- A code disc for a lock cylinder: the one that the key turns at once, without idling. It also drives the cup round the discs.
- Datum: the disc's centre, seen from the key; 90° is up.
- Cup: 14.1 mm bore, with a window through its wall from -145° to -35°. Nothing may pass radius 9.
- Roller: 3.5 mm, at 90°. Locked, it rests on the disc's rim with its centre at radius 8.75. After the disc has turned 90° anticlockwise, it must sink 1.5 mm; on the way back the disc lifts it out.
- Key: 6 x 3 mm blade, upright at rest.
- Discs follow at a pitch of 1.4 mm, with 0.6 mm spacers between.
- Torque up to 1.5 N m.
- Greased, but not sealed from damp.
- 200,000 a year.

The roller's rest position fixes the diameter: 8.75 - 1.75 = 7 mm radius, so 14 mm. Pitch less spacer gives 0.8 mm of thickness. Hard stainless 301 strip resists rust and keeps its edges; the disc is stamped in one die and tumbled.

The notch lies at 0° and comes under the roller after 90°. Its flanks slope 40° from its middle line, so that they can lift the roller on the way back.

A tab reaches to radius 8.5 in the cup's window. It is 18.8° wide and starts 0.6° from one edge. After 90.6° it meets the other and takes the cup along. At 1.5 N m it pushes with about 190 N.

The keyway is 3.2 mm wide and 7.2 mm long, for a blade with a 6.7 mm diagonal, with a 4 mm eye in the middle. The blade thus bears near the ends of both flats and turns the disc by a couple. Rim corners are rounded by 0.4 mm.

At the tab's two roots this rounding would foul the cup if the rim were full: it would fill the corner up to radius 7.4, but the window's edges begin at the bore, at 7.05. The disc would have only 88° of free turn instead of 90°; its notch would stop 1° short, and the roller would stay 0.15 mm too high. So a flat, 6.4 mm from the centre, cuts the rim back on both sides of the tab. The rounding ends at radius 6.96, inside the bore, and the disc has 91.2° of free turn: the 90° and 0.6° of play at each end.

The model, in CadQuery:

```python
"""Disc A."""

from math import cos, hypot, radians, sin, tan
import cadquery as cq

GAP = 0.1
DISC_D = 14
DISC_T = 0.8
SMALL_R = 0.4
DISC_TURN = 90
TAB_PLAY = 0.6
TAB_ANGLE = 20
TAB_R = 8.5
TAB_FLAT = 6.4  # from the centre to the flat at the tab's roots
SIDEBAR_D = 3.5
SIDEBAR_DROP = 1.5
FLANK = 40
SIDEBAR_R = (DISC_D + SIDEBAR_D) / 2
KEYWAY_W = 3.2
KEYWAY_D = 7.2
KEYWAY_EYE = 4


def vee(r):
    """A round-rooted seat for the sidebar at radius r on +y; it opens outward."""
    apex, depth = r - SIDEBAR_D / 2 / sin(radians(FLANK)), SIDEBAR_D + SMALL_R
    half = depth * tan(radians(FLANK))
    return (
        cq.Workplane("XY")
        .polyline([(0, apex), (half, apex + depth), (-half, apex + depth)])
        .close()
        .extrude(DISC_T)
        .edges("|Z")
        .edges("<Y")
        .fillet((SIDEBAR_D - GAP) / 2)
    )


def sector(r, middle, angle):
    start, mid, end = [
        (r * cos(radians(a)), r * sin(radians(a)))
        for a in (middle - angle / 2, middle, middle + angle / 2)
    ]
    return (
        cq.Workplane("XY")
        .lineTo(*start)
        .threePointArc(mid, end)
        .close()
        .extrude(DISC_T)
    )


def keyway():
    """The blade bears on both flats at once, near their opposite ends, and so turns a disc by a couple."""
    slot = cq.Workplane("XY").rect(KEYWAY_W, 2 * KEYWAY_D).extrude(DISC_T)
    eye = cq.Workplane("XY").circle(KEYWAY_EYE / 2).extrude(DISC_T)
    return cq.Workplane("XY").circle(KEYWAY_D / 2).extrude(DISC_T).intersect(slot).union(eye)


def tab_flat():
    """Cuts the rim back beside the tab, so that the rounding of its roots ends inside the cup's bore."""
    return (
        cq.Workplane("XY")
        .moveTo(TAB_FLAT + DISC_D / 2, 0)
        .rect(DISC_D, DISC_D)
        .extrude(DISC_T)
        .rotate((0, 0, 0), (0, 0, 1), -90 - DISC_TURN / 2)
    )


def on_rim(edge):
    """The corners of rim and tab, with the tab's roots; the round root of the notch lies deeper."""
    center = edge.Center()
    return hypot(center.x, center.y) > TAB_FLAT


def make_disc():
    """Seen from the key, with +y up. The disc drives the cup and lifts the sidebar, which is the roller."""
    seat = vee(SIDEBAR_R - SIDEBAR_DROP).rotate((0, 0, 0), (0, 0, 1), -DISC_TURN)
    return (
        cq.Workplane("XY")
        .circle(DISC_D / 2)
        .extrude(DISC_T)
        .cut(tab_flat())
        .union(sector(TAB_R, -90 - DISC_TURN / 2, TAB_ANGLE - 2 * TAB_PLAY))
        .cut(seat)
        .edges("|Z")
        .filter(on_rim)
        .fillet(SMALL_R)
        .cut(keyway())
    )


result = make_disc()
```
